In a small DC motor, this part carries a fixed ring magnet outside and the rotor's two ball bearings inside. Measured rearwards from the front plate's rear face, the bearings (7 mm outside, 3 mm wide) lie at 0.5 to 3.5 and 19.5 to 22.5 mm, and the magnet (10 mm bore) at 2.5 to 22.5 mm. The plate offers a 10 mm bore, 4.8 mm deep. A wave washer, 0.5 mm thick when squeezed, pushes the rear bearing backwards, so that bearing must slide while the front one stays put. A 5 mm sleeve turns with the shaft ahead of the front bearing. The coil runs only 0.25 mm from the magnet, whose reaction torque is 16 mNm. We need 2,000 a year.

Everything here must share one axis, so one turned piece carries both bearings and the magnet. Free-cutting brass suits the fine bores.

The 10.025 mm nose presses 4.5 mm into the plate. A 12 mm collar, 2.5 mm long, stops against the plate and gives the magnet its end stop. Behind it the tube is 9.9 mm across, leaving 0.05 mm all round for glue; a brittle magnet should not be pressed on.

The front seat is 6.99 mm and starts 0.5 mm behind the plate, so the squeezed nose does not close it. The rear seat is 7.01 mm, so its bearing can follow the washer. It is 3.5 mm deep, for bearing and washer. Between them the bore drops to 5.8 mm, which forms both shoulders. Ahead of the front seat it is 7.4 mm, 1.2 mm clear of the turning sleeve. The wall round the rear seat is 1.4 mm.

CAD program (CadQuery, mm):

```python
"""Bearing tube. The front bearing is fast in it, clear of the nose that the plate squeezes; the rear one slides on its wave washer.

z runs rearwards from the nose's front end, which lies 4.5 mm ahead of the front plate's rear face.
"""

import cadquery as cq

EDGE, FINE_EDGE = 0.3, 0.15
TUBE_TIGHT = 0.025
BEARING_FIT = 0.01
BOND = 0.1
PLATE_BORE = 7.4
TUBE_D, TUBE_L, TUBE_BORE, TUBE_NOSE, TUBE_COLLAR_D, FAST_SEAT_Z = 10, 27, 5.8, 4.5, 12, 5
MAGNET_L = 20
MOTOR_BEARING_D = 7
MOTOR_SEAT_L = 3
WAVE_T = 0.5
FAST_SEAT_D, FREE_SEAT_D = MOTOR_BEARING_D - BEARING_FIT, MOTOR_BEARING_D + BEARING_FIT


def round_step(d, z0, z1):
    """A turned diameter, or a bore, from z0 to z1."""
    return cq.Workplane("XY", origin=(0, 0, z0)).circle(d / 2).extrude(z1 - z0)


def rims(body, *places):
    """The circular edges at each (diameter, z)."""
    return body.edges("%CIRCLE").filter(
        lambda e: any(abs(2 * e.radius() - d) < 1e-3 and abs(e.Center().z - z) < 1e-3 for d, z in places)
    )


tube = (
    round_step(TUBE_D + TUBE_TIGHT, 0, TUBE_NOSE)
    .union(round_step(TUBE_COLLAR_D, TUBE_NOSE, TUBE_L - MAGNET_L))
    .union(round_step(TUBE_D - BOND, TUBE_L - MAGNET_L, TUBE_L))
    .cut(round_step(TUBE_BORE, 0, TUBE_L))
    .cut(round_step(PLATE_BORE, 0, FAST_SEAT_Z))
    .cut(round_step(FAST_SEAT_D, FAST_SEAT_Z, FAST_SEAT_Z + MOTOR_SEAT_L))
    .cut(round_step(FREE_SEAT_D, TUBE_L - MOTOR_SEAT_L - WAVE_T, TUBE_L))
)
tube = rims(tube, (TUBE_D + TUBE_TIGHT, 0), (TUBE_D - BOND, TUBE_L)).chamfer(EDGE)
tube = rims(tube, (FAST_SEAT_D, FAST_SEAT_Z), (FREE_SEAT_D, TUBE_L)).chamfer(FINE_EDGE)

result = tube
```
